A trainer's flywheel is braked by magnets that swing toward its rim without touching it. Cast iron is a poor conductor for this, so the rim needs a conducting surface, and that is your part.

The flywheel's rim is turned to 244.08 mm across and is 32 mm wide. It is solid iron for 28 mm inward and may be drilled. The magnets are 26 mm wide, centred on the rim. At their closest their faces stand 126.5 mm from the wheel's axis, and at least 1 mm of air must remain. Drag reaches about 14 N·m, in either direction, at some 500 turns a minute. All of that power turns to heat in your part, which must not creep round or off the wheel when warm. Make 20,000 a year.

Eddy currents want a good conductor close to the magnets. I choose aluminium 6063-T6, turned from tube and parted off: 250 mm outside, 244 mm inside, 32 mm wide. That is 3 mm of metal with 1.5 mm of air at the closest setting, and 3 mm more width than the magnets on each side.

The bore is 0.08 mm smaller than the rim, so the ring is pressed on. This grip doesn't last when it heats up. Aluminium grows about 0.003 mm per degree more than iron at this diameter, so the fit is gone after some 26 degrees. Three radial 4 mm holes, 120 degrees apart, therefore take spring pins that run on into the rim. They carry the drag, 14 / 0.125 = 112 N, and keep the ring from sliding off. Ring and wheel are drilled together, so the holes line up.

CAD program (CadQuery, mm):

```python
"""Brake ring."""

import cadquery as cq

FLYWHEEL_D = 250
FLYWHEEL_HALF = 16
RING_T = 3
RING_PIN = (4, 12)
RING_PINS = (60, 180, 300)

ring = (
    cq.Workplane("XY")
    .circle(FLYWHEEL_D / 2)
    .circle(FLYWHEEL_D / 2 - RING_T)
    .extrude(FLYWHEEL_HALF, both=True)
)

# Three pins hold it when it is warm; their holes are really drilled through ring and flywheel together
pin = (
    cq.Workplane("YZ", origin=(FLYWHEEL_D / 2, 0, 0))
    .circle(RING_PIN[0] / 2)
    .extrude(-RING_PIN[1])
)
for angle in RING_PINS:
    ring = ring.cut(pin.rotate((0, 0, 0), (0, 0, 1), angle))

result = ring
```
